In a solar toy car this gear turns the rear axle, a plain 2 mm steel rod, at 1 / 4.75 of the motor's speed. It also acts as the axle's collar on its side. The datum is the outer face of the steel bracket in which the axle runs, through a 2.1 mm hole; the gear must stop 0.25 mm short of it. Its partner is an 8-tooth pinion of module 0.5 and 20°, shifted by 0.3 module, with a 5.3 mm tip circle and a 2.8 mm root circle. The pinion spans 0.75 to 5.75 mm outboard of the datum, 11.68 mm from the axle, though play lets that distance fall to 11.5. A wheel's boss begins at 7.05 mm, and the floor is 15 mm below the axle. The gear passes 0.26 N mm at about 950 rpm and at most 0.43 N mm with the motor stalled, runs dry, and takes 15 N inward when a wheel is knocked. Pupils push it on by hand; 200,000 are needed yearly.

8 x 4.75 gives 38 teeth, and at module 0.5 a gear 20 mm across, which clears the floor by 5 mm. Acetal runs dry against its partner and moulds small teeth well.

The face is only 1.5 mm wide, as the tooth force is tiny. A hub 2.7 mm long and 5 mm across carries it out to the pinion and bears on the bracket. With 0.25 mm of play, the teeth lie 2.95 to 4.45 mm from the bracket, well inside the pinion's length.

The teeth are thinned by 0.2 mm for backlash, all on this gear, so that the small pinion keeps its full teeth. Roots 1.5 modules deep leave 0.1 mm under the pinion's tips even at 11.5 mm centres.

The bore runs through all 4.5 mm. It clears the rod at 2.06 mm and grips by three crush ribs at 1.93 mm. I estimate 54 N to push it on, against the 15 N knock.

The part in FreeCAD (millimetres):

```python
"""Axle gear. The hub points to -z and is the axle's thrust collar on that side.
z = 0 is the teeth's inner face, 2.95 outboard of the bracket's outer face; +z points outboard, to the wheel."""

import FreeCAD as App
import Part
from FreeCAD import Vector
from math import acos, cos, degrees, pi, radians, sin, tan

DRAFT = 1
AXLE_D = 2
BORE_LEAD = 0.3
BORE_PLAY, GRIP_RAMP = 0.06, 0.4
AXLE_GRIP_D, AXLE_GRIP_W = 1.93, 0.15  # 0.07 tight on the ribs' lands: a wheel or the gear goes on with about 50 N
MODULE = 0.5
PRESSURE_ANGLE = 20
ROOT_R = 0.15
BACKLASH = 0.2  # all off the gear's teeth, so that the pinion's keep their full height; they run at centres of 11.5 to 11.85
DEDENDUM = 1.5  # modules: deep roots, as the axle rides up in its holes under the car's weight
GEAR_TEETH, GEAR_FACE = 38, 1.5
GEAR_HUB_D, GEAR_HUB_L, GEAR_HUB_R = 5, 2.7, 0.4
GEAR_BOSS_L = 0.3  # on the face toward the wheel


def polar(r, angle):
    return Vector(r * cos(radians(angle)), r * sin(radians(angle)), 0)


def tangent_arc(start, end, normal):
    """An arc from start to end, with its centre along the unit vector normal from start."""
    chord = end - start
    r = chord.dot(chord) / (2 * chord.dot(normal))
    centre = start + normal * r
    middle = centre + ((start + end) * 0.5 - centre).normalize() * r
    return Part.Arc(start, middle, end).toShape()


def lead_in(z, d, size, way):
    """A 45 degree chamfer at the mouth of a hole that runs from z toward way (+1 or -1)."""
    return Part.makeCone(d / 2 + size, d / 2, size, Vector(0, 0, z), Vector(0, 0, way))


def gripping_bore(z, depth, shaft_d, grip_d, land):
    """A bore from z upward that clears its shaft, with three ribs that stand in to grip_d; their flanks are at 45 degrees."""
    r = (shaft_d + BORE_PLAY) / 2
    tip = (grip_d - land) / 2
    rib = Part.Face(Part.makePolygon([Vector(tip, 0, z), Vector(tip + r, -r, z), Vector(tip + r, r, z),
                                      Vector(tip, 0, z)])).extrude(Vector(0, 0, depth))
    bore = Part.makeCylinder(r, depth, Vector(0, 0, z))
    bore = bore.cut([rib.rotated(Vector(0, 0, 0), Vector(0, 0, 1), angle) for angle in (60, 180, 300)])
    bore = bore.fuse(Part.makeCylinder(grip_d / 2, depth, Vector(0, 0, z))).removeSplitter()
    knee = BORE_LEAD + BORE_PLAY / 4
    mouth = Part.Face(Part.makePolygon([
        Vector(0, 0, z), Vector(r + BORE_LEAD, 0, z), Vector(r + BORE_LEAD - knee, 0, z + knee),
        Vector(grip_d / 2 - BORE_PLAY / 4, 0, z + knee + GRIP_RAMP), Vector(0, 0, z + knee + GRIP_RAMP),
        Vector(0, 0, z)]))
    mouth = mouth.revolve(Vector(0, 0, 0), Vector(0, 0, 1), 360)
    return bore.fuse(mouth).removeSplitter()


def gear_outline(teeth, shift=0, thinned=0):
    """An involute spur gear with a tooth on +x; below the base circle the flanks are radial."""
    alpha = radians(PRESSURE_ANGLE)
    pitch = MODULE * teeth / 2
    base, tip, root = pitch * cos(alpha), pitch + MODULE * (1 + shift), pitch - MODULE * (DEDENDUM - shift)
    thick = MODULE * (pi / 2 + 2 * shift * tan(alpha)) - thinned

    def half(r):
        roll = acos(min(base / r, 1))
        return degrees(thick / (2 * pitch) + tan(alpha) - alpha - tan(roll) + roll)

    foot, step = root + ROOT_R, 360 / teeth
    start, toe = max(base, foot), half(foot) + degrees(ROOT_R / root)
    radii = [start + (tip - start) * (i / 4) ** 2 for i in range(5)]
    edges = []
    for at in (step * k for k in range(teeth)):
        for s in (-1, 1):
            edges.append(tangent_arc(polar(root, at + s * toe), polar(foot, at + s * half(foot)), polar(1, at + s * toe)))
            if foot < base:
                edges.append(Part.LineSegment(polar(foot, at + s * half(foot)), polar(base, at + s * half(base))).toShape())
            flank = Part.BSplineCurve()
            flank.interpolate([polar(r, at + s * half(r)) for r in radii])
            edges.append(flank.toShape())
        edges.append(Part.Arc(polar(tip, at - half(tip)), polar(tip, at), polar(tip, at + half(tip))).toShape())
        edges.append(Part.Arc(polar(root, at + toe), polar(root, at + step / 2), polar(root, at + step - toe)).toShape())
    return Part.Face(Part.Wire(Part.sortEdges(edges)[0]))


gear = gear_outline(GEAR_TEETH, thinned=BACKLASH).extrude(Vector(0, 0, GEAR_FACE))
hub = Part.makeCone(GEAR_HUB_D / 2, GEAR_HUB_D / 2 - GEAR_HUB_L * tan(radians(DRAFT)), GEAR_HUB_L,
                    Vector(0, 0, 0), Vector(0, 0, -1))
gear = gear.fuse(hub).removeSplitter()
gear = gear.makeFillet(GEAR_HUB_R, [e for e in gear.Edges if len(e.Vertexes) == 1 and abs(e.CenterOfMass.z) < 1e-4])
boss = Part.makeCone(GEAR_HUB_D / 2, GEAR_HUB_D / 2 - GEAR_BOSS_L * tan(radians(DRAFT)), GEAR_BOSS_L,
                     Vector(0, 0, GEAR_FACE))
gear = gear.fuse(boss).removeSplitter()
top = GEAR_FACE + GEAR_BOSS_L
gear = gear.cut(gripping_bore(-GEAR_HUB_L, GEAR_HUB_L + top, AXLE_D, AXLE_GRIP_D, AXLE_GRIP_W))
gear = gear.cut(lead_in(top, AXLE_D - BORE_LEAD, 1.5 * BORE_LEAD, -1))

result = gear.removeSplitter()
Part.show(result)
```
